A wire basket with a control box, 45 N together, hangs on the column of a wheeled stand and must go on without screws. The column is 50 mm in diameter; its flat top, with the edge rounded to 4 mm, is at z = 470 above the floor, and a 20 mm chromed tube slides and turns through the middle of it. The basket's rim, 5 mm wire, passes the column at x = 29.4 from the axis, z = 322. The load's centre is 125 mm out from the axis and 92 mm to one side; a peg on the rim stops the lower end from swinging sideways. The basket is lowered over the tube before the stand's head is fitted. Quantity: 300 a year.

The column already offers a ledge and a post: its flat top and the tube that rises from it. One loop of wire uses both. Two legs climb the column, bend over its top and join behind the tube, so the weight rests on the ledge and the tube keeps the loop from pulling off.

It is bent from 5 mm S355 rod and chromed after welding to the rim. The legs stand 25.4 mm apart at x = 24.4, where they touch both the column and the rim. They end at z = 317, just below the rim. The loop's centre line has a radius of 12.7 mm, which leaves 0.2 mm round the tube, so that it still slides and turns.

The load's side offset makes 45 N x 92 mm = 4.1 N m, taken as 27 N at loop and peg, 150 mm apart. Shared by two legs, that bends each sideways with 2.05 N m. The overhang bends them outward as well: the load's centre lies 125 - 24 = 101 mm beyond the legs, which makes 45 N x 101 mm = 4.5 N m, or 2.25 N m a leg. The two act at right angles and add up to √(2.05² + 2.25²) = 3.04 N m a leg. 3.04 N m / 12.3 mm³ = 247 MPa, 70% of the yield of 355 MPa.

The model, in CadQuery:

```python
"""Basket hook."""

from math import sqrt
import cadquery as cq

OUTER_D = 50
OUTER_TOP = 449
COLLAR_H = 21
COLLAR_TOP = OUTER_TOP + COLLAR_H
INNER_D = 20
WIRE_D = 5
RIM_R = 6.5
RIM_Z = 322
HANGER_HALF = (INNER_D + WIRE_D) / 2 + 0.2
HANGER_X = sqrt(((OUTER_D + WIRE_D) / 2) ** 2 - HANGER_HALF**2)

HOOK_TOP = COLLAR_TOP + WIRE_D / 2
HOOK_HALF = (
    cq.Workplane("XZ", origin=(0, HANGER_HALF, 0))
    .moveTo(HANGER_X, RIM_Z - 5)
    .lineTo(HANGER_X, HOOK_TOP - RIM_R)
    .tangentArcPoint((HANGER_X - RIM_R, HOOK_TOP), relative=False)
    .lineTo(0, HOOK_TOP)
)
d = WIRE_D

# One leg with its rim bend, and its mirror image
legs = (
    cq.Workplane("XY", origin=(HANGER_X, HANGER_HALF, RIM_Z - 5))
    .circle(d / 2)
    .sweep(HOOK_HALF)
    .mirror("XZ", union=True)
)

# Half ring around the hanger, joining the legs
bend = (
    cq.Workplane("YZ", origin=(0, HANGER_HALF, HOOK_TOP))
    .circle(d / 2)
    .revolve(180, (-HANGER_HALF, 0), (-HANGER_HALF, 1))
)

result = legs.union(bend)
```
